This insulator carries a 480 V terminal through the earthed lid of an oil-filled capacitor cell; we need 36,000 a year. Heights are from the lid's top face.

- Lid: 0.6 mm thick, hole 10.7 mm square with 2.5 mm corner radii.
- Silicone seal on the lid: 19 mm across, to be held at 1.6 mm thick.
- Ceramic collar below: socket 10.9 mm square, floor at -5.6 mm.
- Brass stud: 5 mm shank, hexagon 10 mm across flats and 4 mm high. The cable lug sits on the hexagon, and a 5 x 1.5 mm O-ring seals beneath it.

The stud is riveted under the collar, then soldered inside. Nut torque is 1.7 N m, and the stud may turn at most 5° each way. A failing cell pulls it down with 520 N.

Surface path to the lid in air: at least 14 mm. A filler plug begins 11 mm from the axis. Surrounding air reaches 45 °C.

Rivet load and soldering heat rule out a material that creeps or softens, so this is steatite, pressed along its axis and fired. The body tapers from 19 to 17 mm to leave the die, and the 5.5 mm bore is loose on the shank.

At 17.5 mm high, its side alone gives over 16 mm of surface path. The 19 mm base covers the seal and clears the plug by 1.5 mm.

The square spigot is 10.5 mm wide and 7.2 mm long. It meets the collar's floor with the base 1.6 mm above the lid, so ceramic contact sets the seal's thickness.

A hexagonal pocket, 10.2 mm across flats, takes the nut torque and the spigot passes it to the lid. Each key has about 2° of play each way. The pocket is 1.5 mm deep, so 2.5 mm of hexagon stands proud and the lug clamps on brass.

Below it, a gland 8.6 mm across and 1.15 mm deep squeezes the O-ring by 23%. The hexagon bears on the remaining 28.5 mm²: 520 / 28.5 = 18 MPa, in compression.

Glaze smooths the outside and seal seats; keys and bore stay bare to keep their fit.

CAD program (build123d, mm):

```python
"""Bushing. Z = 0 is its base, 1.6 mm above the lid's top face."""

from build123d import *

CAN_T = 0.6
BUSHING_D, BUSHING_TOP_D, BUSHING_H = 19, 17, 17.5
BUSHING_BORE, POCKET_AF = 5.5, 10.2
SPIGOT_W = 10.5
SPIGOT_R = 2.5
SOCKET_H = 5
SEAL_T = 1.6
GLAND_D = 8.6
GLAND_H = 1.15
HEX_SUNK = 1.5
STAND = (Align.CENTER, Align.CENTER, Align.MIN)

with BuildPart() as bushing:
    Cone(BUSHING_D / 2, BUSHING_TOP_D / 2, BUSHING_H, align=STAND)
    fillet(bushing.edges().sort_by(Axis.Z)[-1], 0.8)
    with BuildSketch(Plane.XY.offset(BUSHING_H)):
        RegularPolygon(POCKET_AF / 2, 6, major_radius=False)
    extrude(amount=-HEX_SUNK, mode=Mode.SUBTRACT)
    with BuildSketch():
        RectangleRounded(SPIGOT_W, SPIGOT_W, SPIGOT_R)
    extrude(amount=-SEAL_T - CAN_T - SOCKET_H)
    with Locations((0, 0, BUSHING_H - HEX_SUNK)):
        CounterBoreHole(BUSHING_BORE / 2, GLAND_D / 2, GLAND_H)

result = bushing.part
```
